A flat cable enters a diving robot's dry hull, and this sleeve has to make that passage watertight. The cable's cast resin filling is part of the joint. The datum is the sleeve's wet end; depth runs inward, in mm.

- Cable: 1.4 × 7, cast in place on the bench.
- Hull bore: 12, reamed. It narrows to 8.5 at a depth of 9, where the sleeve stops.
- O-ring: 9.5 × 1.5, sealing against the bore.
- Cable clamp at the wet end: two 2 mm studs, 1.5 long, stand 3 either side of the centre and enter sockets in the resin, 2.4 across.
- The clamp also keeps the sleeve from coming out.
- Water at 30 kPa, pushing inward. The resin must not be driven through.
- Must go in by hand, with nothing to tighten.
- Ten a year.

The sleeve seals by being pushed in, so its outside must be round and smooth. I turn it from aluminium 6061 and anodise it against the water.

It is 11.9 mm in diameter and 9 mm long, so it slides into the bore and rests on the step. The O-ring's groove is 9.6 mm in diameter. That leaves 1.2 mm for the 1.5 mm ring and squeezes it by 20%.

Inside, an 8 mm bore passes the cable, which measures 7.1 mm corner to corner. At the wet end it widens to 9.5 mm over a depth of 3.5 mm. The resin there forms a head that pressure pushes onto a shoulder. The wider mouth also takes the stud sockets, which reach 4.2 mm from the centre.

The groove lies from 5 to 7 mm deep, behind that shoulder, where 0.8 mm of wall remains. Under the wide mouth there would be only 0.05 mm.

The model, in build123d:

```python
"""Cable gland. The sleeve, from its wet end at z = 0 down."""

from build123d import *

LEAD_IN = 0.5
GLAND_D = 12
GLAND_PLAY = 0.1
GLAND_L = 9
POTTING_D, POTTING_HEAD_D, POTTING_HEAD_L = 8, 9.5, 3.5  # the resin's head bears on a shoulder
GLAND_GROOVE_D = 9.6
GLAND_GROOVE_W = 2
GLAND_GROOVE_Z = -7
UP = (Align.CENTER, Align.CENTER, Align.MIN)


def turned(*points):
    """A solid of revolution about z through (radius, z)."""
    with BuildPart() as part:
        with BuildSketch(Plane.XZ):
            Polygon(*points, align=None)
        revolve(axis=Axis.Z)
    return part.part


def ring(inside, outside, height):
    with BuildPart() as part:
        Cylinder(outside / 2, height, align=UP)
        Hole(inside / 2)
    return part.part


r = (GLAND_D - GLAND_PLAY) / 2
with BuildPart() as gland:
    add(turned((0, 0), (r, 0), (r, LEAD_IN - GLAND_L), (r - LEAD_IN, -GLAND_L), (0, -GLAND_L)))
    add(Pos(0, 0, GLAND_GROOVE_Z) * ring(GLAND_GROOVE_D, GLAND_D, GLAND_GROOVE_W), mode=Mode.SUBTRACT)
    CounterBoreHole(POTTING_D / 2, POTTING_HEAD_D / 2, POTTING_HEAD_L)

result = gland.part
```
